The wearer of a lifting suit steers each load hook by hand, through an upright rod. Heights are from the underside of the bracket that holds the rod.

The bracket is a split clamp, 16 mm bore, 14 high. On top goes a bought foam grip for 16 mm tube, 122 long, whose middle should sit about 290 up. A thumb switch with a rubber plug, 14.25 across and 26 long, is pushed into the rod's upper end. Its 3.5 mm lead comes up outside from below and has to get inside somewhere between 100 and 170. Allow 50 N sideways from the hand. It's used outdoors. Forty a year, two on each suit.

Clamp, grip and plug together ask for a 16 mm tube with a 14 mm bore, which is a 1 mm wall. I take 6061-T6, sawn to 352 mm. That puts the grip's middle at 352 - 61 = 291 mm.

At the clamp's top edge the hand makes 50 N x 277 mm = 13.9 N m. With a section modulus of 166 mm³ that is 83 MPa, well within the alloy.

The lead enters through one slot, 30 mm long and 6 wide, centred 130 mm up. It is long so that the lead can slant in without a kink, and it goes through one wall only. At its lower end the moment has dropped to 50 N x 176 mm = 8.8 N m, so the weakened section sees about 80 MPa, no more than the clamp does. Apart from the saw cuts, the slot is the only machining. Left as cut, its edges are sharp, and the lead would chafe on them as the hook swings. So I have them broken by hand before the lead goes in, about 0.3 mm inside and out, and both sawn ends deburred for the plug and the grip.

The model, in build123d:

```python
"""Guide rod."""

from functools import cache
from build123d import *

ROD_D = 16
ROD_WALL = 1
ROD_LONG = 352
ROD_SLOT = 130
CUT = Mode.SUBTRACT


@cache
def make_guide_rod():
    with BuildPart() as rod:
        with BuildSketch():
            Circle(ROD_D / 2)
            Circle(ROD_D / 2 - ROD_WALL, mode=CUT)
        extrude(amount=ROD_LONG)
        with BuildSketch(Plane.YZ):  # the switch's lead enters here; the slot's edges are broken by hand, 0.3 mm inside and out
            with Locations((0, ROD_SLOT)):
                SlotOverall(30, 6, rotation=90)
        extrude(amount=ROD_D, mode=CUT)
    return rod.part


result = make_guide_rod()
```
